Two battery packs ride on top of a drone's plastic liquid tank. Needed: the support they stand on.

Datum: the support's middle.
- Packs: 106 x 256 mm each, 3.4 kg, side by side with centres at x = ±54. Up to 2.1 g in flight.
- Fixing: eight M5 screws at x = ±104.2 and ±122.2, y = ±145.5, into nuts in the tank's roof whose heads stand 3 mm above it. Each pair also holds the clamp of one of the drone's legs, which lies on top of the support.
- Two 25 mm straps go round both packs and under the support, at y = ±70.
- Angle rails keep the packs in place, with M3 screws from above at (±72, ±140) and (117, ±34). There is no access below once fitted.
- Room: 380 mm in x, 355 mm in y between the legs.
- Splashed with farm chemicals; weight matters.
- 150 a year.

At 2.1 g the packs press with 6.8 x 9.81 x 2.1 = 140 N, and their stiff cases reach almost to the screws, so thin sheet will do. I use 1.9 mm 6061-T6, 338 x 340 mm, which reaches past all the screws and stays clear of the legs.

Each strap passes down through a 31 x 5 mm slot at x = ±109.5, just outside the packs' faces at 107, so it pulls straight down on them.

The rails' screws need threads, but 1.9 mm is under four turns of M3. The six holes are therefore 4.2 mm, for self-clinching nuts pressed in from below; those stand 1.5 mm proud, inside the 3 mm gap.

Under the packs, 18 slots of 84 x 17 mm leave 10 mm ribs between them. Six wider ones lighten the margins. Together they remove about 174 g and leave roughly 410 g.

The outline and all openings are laser-cut in one go, and the nut holes are drilled to size. Copper sprays and fertiliser pit bare aluminium, so the sheet is powder-coated once the nuts are in, with their threads plugged; 0.07 mm all over adds about 18 g, which makes about 428 g. The coat isn't drawn.

The model, in CadQuery:

```python
"""Tray."""

import math
import cadquery as cq

AXIS_HEIGHT = 653
CLEARANCE = {3: 3.4, 4: 4.5, 5: 5.5, 6: 6.6}
CLINCH_HOLE = {3: 4.2, 4: 5.4}  # for self-clinching nuts, where sheet is too thin to tap
ROOT_CLAMP_RS = (88, 183)
ROOT_BOLT_Y = 25
CORNERS = [(1, 1), (-1, 1), (-1, -1), (1, -1)]
LEG_LEAN = 18
SKID_Y = 350
FOAM_D = 36
LEG_X = ROOT_CLAMP_RS[1] * math.cos(math.radians(60)) + ROOT_BOLT_Y * math.sin(math.radians(60))
LEG_CLAMP_REACH = 45
LEG_CLAMP_SPAN = 9
TANK_TOP = -149
TRAY_SIZE, TRAY_T, RIVET_NUT_FLANGE = (338, 340), 1.9, 3
PACK_SIZE = (106, 256, 68)
PACK_X = 54
PACK_PLAY = 2
STRAP_Y = 70
STRAP_WIDTH = 25
RAIL_LENGTH = 176
RAIL_SCREW_IN = 16
RAIL_SCREW_OUT = 10
STOP_LENGTH = 100
SKID_Z = FOAM_D / 2 - AXIS_HEIGHT
TRAY_Z = TANK_TOP + RIVET_NUT_FLANGE
TRAY_TOP = TRAY_Z + TRAY_T


def leg_y(z):
    """How far from the middle a leg's axis stands at height z, which counts from the level of the drone's arm axes."""
    return SKID_Y - (z - SKID_Z) * math.tan(math.radians(LEG_LEAN))


def tray_screw_spots():
    return [(sx * LEG_X + side * LEG_CLAMP_SPAN, sy * (leg_y(TRAY_TOP) - LEG_CLAMP_REACH)) for sx, sy in CORNERS for side in (1, -1)]


def tray_outline():
    # a sketch's slot takes the length between the centres of its ends
    return (
        cq.Sketch()
        .rect(*TRAY_SIZE)
        .vertices()
        .fillet(8)
        .reset()
        .push(tray_screw_spots())
        .circle(CLEARANCE[5] / 2, mode="s")
        .reset()
        .rarray(2 * (PACK_X + PACK_SIZE[0] / 2) + 5, 2 * STRAP_Y, 2, 2)
        .slot(STRAP_WIDTH + 6 - 5, 5, angle=90, mode="s")
        .reset()
        .rarray(2 * PACK_X - 4, 27, 2, 9)
        .slot(84 - 17, 17, mode="s")
        .reset()
        .rarray(TRAY_SIZE[0] - 56, 84, 2, 3)
        .slot(66 - 26, 26, angle=90, mode="s")
        .reset()
    )


def rail_holes(length):
    return [(side * (length / 2 - RAIL_SCREW_IN), RAIL_SCREW_OUT) for side in (1, -1)]


def rail_places():
    """A rail at each end of the packs, and the stop that they are pushed against."""
    rails = [cq.Location((0, 0, 0), (0, 0, 1), a) * cq.Location((0, PACK_SIZE[1] / 2 + PACK_PLAY, 0)) for a in (0, 180)]
    return rails + [cq.Location((PACK_X + PACK_SIZE[0] / 2, 0, 0), (0, 0, 1), -90)]


def rail_screw_spots():
    return [(place * cq.Location((x, y, 0))).toTuple()[0][:2] for place, length in zip(rail_places(), (RAIL_LENGTH, RAIL_LENGTH, STOP_LENGTH)) for x, y in rail_holes(length)]


result = (
    cq.Workplane("XY")
    .placeSketch(tray_outline())
    .extrude(TRAY_T)  # without the powder coat, 0.07 all over
    .faces(">Z")
    .workplane(origin=(0, 0, 0))
    .pushPoints(rail_screw_spots())
    .hole(CLINCH_HOLE[3])
)
```
